Two planetary stages in a robot joint run in one fixed internal gear, and this is it. Let z = 0 be its rear end.

Each stage has a 12-tooth sun and three 24-tooth planets on a 10.8 mm radius, module 0.6, 20°, planets shifted by -0.3. The first planets span z 0 to 3, the second z 7.25 to 15.25. The aluminium housing has a 41.5 mm bore up to z 6.8, then a 43 mm seat to z 12.1. From there a front ring with a 43.07 mm bore centres on the gear. A clamp ring closes the space at z 14.4, and a partition's floor lies at z -0.5, its cup 41.8 mm wide.

Three 2 mm pins at radius 21.9, every 120°, already stand in the housing from z 8.1 to 14.1. Peak reaction is 26 N m. It must come out again for service. It runs in grease; 1,000 are built a year.

The centre distances give 60 teeth for both stages, so one pass of a broach cuts them all, in line. The blank is turned from heat-treated 42CrMo4. Nitriding at 520 C comes last: it hardens the flanks without a quench, and the thin ring stays round.

Only the front 7.4 mm is 43.04 mm across. Of that, 5.3 mm is pressed into the housing, 0.04 mm tight, and the rest centres the front ring. Behind it a 41.2 mm neck runs free in the housing and the partition's cup. The step between them stops the gear at its depth.

Three open grooves, 1.02 mm in radius, slide down the pins. Each takes 26 / (3 x 0.0219) = 400 N at peak, so torque doesn't rest on the press fit alone.

The length is 14.2 mm, 0.2 mm short of the clamp ring, and about 7 mm of the second planets' teeth engage. A groove 3.4 mm wide between the two toothed bands gives a puller its grip.

The model, in build123d:

```python
"""Ring gear."""

from math import acos, cos, degrees, pi, radians, sin, tan
from build123d import *

LEAD_IN = 0.3
EDGE = 0.2
MODULE, PRESSURE_ANGLE, SHIFT, BACKLASH = 0.6, 20, 0.3, 0.015  # every tooth is thinned so: with the planet bearings' play, 14 arc minutes at the output
RING_TEETH = 60
RING_TIP_D, RING_ROOT_D = 34.9, MODULE * (RING_TEETH + 2.5 - 2 * SHIFT)
RING_D, RING_PRESS = 43, 0.04  # pressed in cold, down three key pins that already stand in the housing
RING_AT, RING_SEAT_AT, RING_END = 36.4, 43.2, 50.6
RING_NECK_D = 41.2
RING_RELIEF_D, RING_RELIEF_AT, RING_RELIEF_W = 37.6, 39.7, 3.4  # a puller grips in it
KEYS = 3
KEY_D = 2
KEY_R = 21.9
KEY_PLAY = 0.04


def polar(radius, angle):
    return radius * cos(radians(angle)), radius * sin(radians(angle))


def contours(outside, bore):
    """Outside and bore of a turned piece as (diameter, z), with the chamfers cut in."""
    loop = outside + bore[::-1]
    cut = []
    for i, (d, z, *chamfer) in enumerate(loop):
        corner = Vector(d / 2, z)
        ways = [(Vector(n[0] / 2, n[1]) - corner).normalized() for n in (loop[i - 1], loop[(i + 1) % len(loop)])]
        ends = [corner + way * chamfer[0] for way in ways] if chamfer else [corner]
        cut.append([(round(2 * end.X, 4), round(end.Y, 4)) for end in ends])
    return sum(cut[: len(outside)], []), sum(cut[len(outside):], [])[::-1]


def half_section(outside, bore):
    """The sketch that is revolved about Z to give a turned piece."""
    outside, bore = contours(outside, bore)
    with BuildSketch(Plane.XZ, mode=Mode.PRIVATE) as section:
        Polygon(*[(d / 2, z) for d, z in outside + bore[::-1]], align=None)
    return section.sketch


def flank(module, teeth, shift, thinning, root_d, tip_d):
    """(radius, half angle) up one flank of an involute tooth."""
    alpha, pitch_r = radians(PRESSURE_ANGLE), module * teeth / 2
    base_r = pitch_r * cos(alpha)
    at_base = (module * (pi / 2 + 2 * shift * tan(alpha)) - thinning) / (2 * pitch_r) + tan(alpha) - alpha
    start = max(root_d / 2, base_r)
    radii = [start + (tip_d / 2 - start) * f for f in (0, 0.1, 0.3, 0.6, 1)]
    return [(r, degrees(at_base - tan(acos(base_r / r)) + acos(base_r / r))) for r in radii]


def gear_outline(module, teeth, shift, thinning, root_d=None, tip_d=None):
    """An involute gear with a tooth on X."""
    root_d = root_d or module * (teeth - 2.5 + 2 * shift)
    tip_d = tip_d or module * (teeth + 2 + 2 * shift)
    side, step = flank(module, teeth, shift, thinning, root_d, tip_d), 360 / teeth
    foot_r, foot = side[0]
    with BuildSketch(mode=Mode.PRIVATE) as gear:
        with BuildLine():
            for a in (i * step for i in range(teeth)):
                for hand in (-1, 1):
                    Spline(*[polar(r, a + hand * half) for r, half in side])
                    if foot_r > root_d / 2:
                        Line(polar(root_d / 2, a + hand * foot), polar(foot_r, a + hand * foot))
                ThreePointArc(*[polar(tip_d / 2, a + hand * side[-1][1]) for hand in (-1, 0, 1)])
                ThreePointArc(*[polar(root_d / 2, a + turn) for turn in (foot, step / 2, step - foot)])
        make_face()
    return gear.sketch


RING_L, RING_SEAT_FROM, RING_RELIEF_FROM = RING_END - RING_AT, RING_SEAT_AT - RING_AT, RING_RELIEF_AT - RING_AT
RING_GEAR = (
    [(RING_NECK_D, 0, LEAD_IN), (RING_NECK_D, RING_SEAT_FROM), (RING_D + RING_PRESS, RING_SEAT_FROM, LEAD_IN), (RING_D + RING_PRESS, RING_L, LEAD_IN)],
    [(RING_TIP_D, 0, EDGE), (RING_TIP_D, RING_RELIEF_FROM), (RING_RELIEF_D, RING_RELIEF_FROM), (RING_RELIEF_D, RING_RELIEF_FROM + RING_RELIEF_W),
     (RING_TIP_D, RING_RELIEF_FROM + RING_RELIEF_W), (RING_TIP_D, RING_L, LEAD_IN)])


def ring_broach():
    """The section of the broach: its teeth are the ring's gaps."""
    return gear_outline(MODULE, RING_TEETH, -SHIFT, -BACKLASH, RING_TIP_D - EDGE, RING_ROOT_D).rotate(Axis.Z, 180 / RING_TEETH)


with BuildPart() as ring:
    revolve(half_section(*RING_GEAR), Axis.Z)
    extrude(ring_broach(), RING_L, dir=(0, 0, 1), mode=Mode.SUBTRACT)
    with PolarLocations(KEY_R, KEYS):
        Hole((KEY_D + KEY_PLAY) / 2)

result = ring.part
```
